A side-release buckle has to be tied to the front of a belt, so that a shoulder strap can be drawn down to it. The tie must be soft enough for the buckle to lie flat as the wearer bends.

Start from the screw: M5, standing square out of the belt's flat face, with a washer 15 mm across under its head. The buckle's bar is 24 mm from the screw's axis. It is 3.6 mm wide and 3.5 to 4.5 mm thick, its middle 4 mm above the belt's face. The slot beside it is 3.8 mm wide and takes a band of up to 31 mm. The strap is pulled tight by hand and bears none of the vest's weight. Sweat and rain reach it. Two go into each vest, 200 a year.

A loop of webbing does this with one piece and no hinge. I take 30 mm webbing, which fills the buckle's slot, in a thickness of 1.5 mm, which passes easily through its 3.8 mm.

The webbing runs from the screw to the bar and turns round it with an inside radius of 2.5 mm. It then comes back down on itself, and both ends finish together 10 mm beyond the screw. One 5.5 mm hole goes through both plies, so the screw that holds the anchor also closes the loop, and nothing has to be sewn. The 15 mm washer presses on both plies and lies wholly on the webbing.

The buckle is threaded on before the screw goes in, and can be changed by taking that screw out. The webbing is polyester, which bears sweat and rain. The piece is cut from the roll and holed with hot tools, which melt the edges so that they don't fray: only 7 mm of webbing lies between the hole and the ends. Then it is folded.

The part in OpenSCAD (millimetres):

```openscad
// Buckle anchor. The belt's face is at y = 0, and y points out of it; the screw's axis is at x = -57, and the buckle's bar lies from there towards +x.

$fn = 96;
eps = 0.01;

CLEAR_5 = 5.5;  // hole for an M5 screw
WEBBING_T = 1.5;
PLY_GAP = 0.1;
BUCKLE_RISE = 57;
BUCKLE_STRAP = 30;

// it loops round the bar, and comes down on itself
ANCHOR_R = 2.5;
JOG_R = 3;
JOG_ANGLE = 45;
ANCHOR_JOG = (2 * ANCHOR_R - PLY_GAP - 2 * JOG_R * (1 - cos(JOG_ANGLE))) / sin(JOG_ANGLE);

START = [-BUCKLE_RISE - 10, WEBBING_T];
TOP_RUN = 4;   // from the loop to the jog
END_RUN = 23;  // from the jog to the strip's end

// centres of the loop and of the jog's two bends
LOOP = START + [BUCKLE_RISE - 22.6, ANCHOR_R];
BEND_1 = LOOP + [-TOP_RUN, ANCHOR_R - JOG_R];
BEND_2 = BEND_1
    + 2 * JOG_R * [-sin(JOG_ANGLE), cos(JOG_ANGLE)]
    - ANCHOR_JOG * [cos(JOG_ANGLE), sin(JOG_ANGLE)];

function arc(centre, r, from, to) =
    let (steps = ceil($fn * abs(to - from) / 360))
    [for (k = [0:steps])
        let (a = from + (to - from) * k / steps)
        centre + r * [cos(a), sin(a)]];

function reversed(points) = [for (k = [len(points) - 1:-1:0]) points[k]];

// One face of the folded strip, at a distance out from the loop's inner face.
function face(out) = concat(
    [START - [0, out]],
    arc(LOOP, ANCHOR_R + out, -90, 90),
    arc(BEND_1, JOG_R + out, 90, 90 + JOG_ANGLE),
    arc(BEND_2, JOG_R - out, JOG_ANGLE - 90, -90),
    [BEND_2 + [-END_RUN, out - JOG_R]]
);

module rolled_strip(width) {
    linear_extrude(height = width, center = true)
        polygon(concat(face(0), reversed(face(WEBBING_T))));
}

module anchor() {
    difference() {
        rolled_strip(BUCKLE_STRAP);
        // the screw's hole, through both plies
        translate([-BUCKLE_RISE, -eps, 0])
            rotate([-90, 0, 0])
                cylinder(d = CLEAR_5, h = 2 * WEBBING_T + PLY_GAP + 2 * eps);
    }
}

anchor();
```
